The electric push rod that tilts a drone's spray boom hangs by its upper eye, 10 mm wide with a 5 mm pin, from a 20 mm aluminium crossbar that must stay undrilled, and this piece joins the two. The pin lies parallel to the bar, 23 mm ahead of its axis and 26 mm below; the rod leads forward and down, between 39° and 55° below level as it works, and pushes or pulls with up to 200 N. It hangs in the open in spray, and the yearly need is 100.

It is one small bracket per machine with a collar, a fork and a pinch joint, so I print it in PA12 and need no tool.

The rod's line passes within 6 mm of the bar's axis at both ends of its travel. At 200 N that is only about 1.1 N m trying to turn the collar, and friction can hold it without a hole in the bar. The collar is 26 mm wide with a 3.5 mm wall. A 1.5 mm slit faces rearward, away from the rod, and one M4 screw closes it, with its nut held in a six-sided pocket.

Two lugs, each 5.7 mm thick, stand 10.6 mm apart and leave the eye 0.3 mm on each side. They hold the pin at both ends: 200 N / (2 × 5.7 × 5) = 3.5 MPa on the plastic, low enough for nylon in the sun. Each lug is 16 mm wide, which leaves more than 5 mm round the 5.2 mm pin hole.

The model, in CadQuery:

```python
"""Strut fork."""

import math
import cadquery as cq

BAR_D = 20
STRUT_TOP = (-23, -26)

EYE_W = 10
STRUT_PIN = 5
FORK_HALF = 11
NUT = {3: (5.5, 2.4, 4), 4: (7, 3.2, 5), 5: (8, 4.7, 6.2), 6: (10, 5.2, 7)}  # ISO 10511: flats, thread, height
d = BAR_D
width = 2 * FORK_HALF + 4
pin = STRUT_TOP
pin_d = STRUT_PIN
lugs = [(-FORK_HALF, -EYE_W / 2 - 0.3), (EYE_W / 2 + 0.3, FORK_HALF)]

ear = d / 2 + 5

# Clamp ring with its ear
part = cq.Workplane("YZ").circle((d + 7) / 2).extrude(width / 2, both=True)
part = part.union(
    cq.Workplane("XY", origin=(0, 0, -9)).box(13, ear + 6, 15, centered=(True, False, False))
)

# Fork lugs, from the bar's axis to the strut pin
for x0, x1 in lugs:
    lug = (
        cq.Workplane("YZ", origin=(x0, 0, 0))
        .center(pin[0] / 2, pin[1] / 2)
        .slot2D(
            math.hypot(*pin) + 3 * pin_d + 1,
            3 * pin_d + 1,
            math.degrees(math.atan2(pin[1], pin[0])),
        )
        .extrude(x1 - x0)
    )
    part = part.union(lug)

# Bar bore and clamping slit
part = part.cut(cq.Workplane("YZ").circle(d / 2).extrude(width, both=True))
part = part.cut(cq.Workplane("XY").box(2 * width, ear + 7, 1.5, centered=(True, False, True)))

# Clamp screw: shank, head and nut pocket
part = part.cut(cq.Workplane("XY", origin=(0, ear, -6)).circle(4.5 / 2).extrude(12))
part = part.cut(cq.Workplane("XY", origin=(0, ear, 6)).circle(8.4 / 2).extrude(10))
part = part.cut(
    cq.Workplane("XY", origin=(0, ear, -6))
    .polygon(6, (NUT[4][0] + 0.3) / math.cos(math.pi / 6))
    .extrude(-10)
)

# Strut pin hole
part = part.cut(
    cq.Workplane("YZ").center(*pin).circle((pin_d + 0.2) / 2).extrude(width, both=True)
)

result = part
```
